- Four of these keep an inside manway cover central in its ring while the bolts are slack. 2,000 a year.
- The ring's bore is an oval with end arcs of 127 mm radius. The pads stand at 45 degrees round those arcs, two at each end.
- Each stands on the flank of the cover's raised middle. Measured from the ring's bore and the cover's sealing face: the flank starts 7 mm inside the bore, slopes inward at 60 degrees and rises 50 mm, with a 20 mm bend at its root.
- A gasket, 5.6 mm thick when squeezed, lies between sealing face and ring.
- Side play of the cover: 2 mm at most.
- The cover is offered up by hand, partly blind. The manway is in the tank's upright wall, so while the bolts are slack the cover, about 14 kg with its fittings, rests on the two lower pads. The pads carry no bolt or pressure load.

With only the cover's weight and a nudge to resist, a small plate on edge is enough: each lower pad takes about 14 × 9.81 / (2 × cos 43°) = 94 N. It is laser cut from 9.53 mm P355, the same plate and steel as suits a pressure cover.

Its outer edge stands 1.5 mm off the ring's bore. The pad's corners come a little closer, about 1.4 mm, and at 45 degrees that lets the cover move 1.4 / cos 43° = 1.9 mm sideways.

The straight part of that edge ends 25 mm above the sealing face. Less the gasket, some 19 mm of it lies inside the bore, so the cover can come inward a good way before it is free. Above that the edge leans in by 8 mm over the last 10 mm. This lead finds the opening when the fitter can't see it.

The inner edge follows the cover's flank and root bend, so the pad finds its own height and distance from the bore for welding. It can still slide round the arc, so its place at 45 degrees is marked on the cover first.

The part in build123d (millimetres):

```python
"""Centring pad. It stands on the flank of the cover's raised middle: x runs outward from the ring's bore, y from the sealing face."""

from math import radians, tan
from build123d import *

IN = 25.4
COVER_T, COVER_LAP = 9.53, 1.25 * IN
COVER_RISE, COVER_SLOPE, COVER_BEND, COVER_ROOT = 50, 60, 20, -7  # the raised middle
PAD_PLAY = 1.5
PAD_LAND = 25
PAD_H = 35
PAD_LEAD = 8

slope = radians(COVER_SLOPE)
with BuildPart() as pad:
    with BuildSketch() as flank:
        Polygon((COVER_ROOT, 0), (COVER_LAP, 0), (COVER_LAP, PAD_H), (COVER_ROOT - PAD_H / tan(slope), PAD_H), align=None)
        fillet(flank.vertices().group_by(Axis.Y)[0].sort_by(Axis.X)[0], COVER_BEND)
        Polygon((-PAD_PLAY, 0), (-PAD_PLAY, PAD_LAND), (-PAD_PLAY - PAD_LEAD, PAD_H), (-COVER_RISE, PAD_H), (-COVER_RISE, 0), align=None, mode=Mode.INTERSECT)
    extrude(amount=COVER_T / 2, both=True)

result = pad.part
```
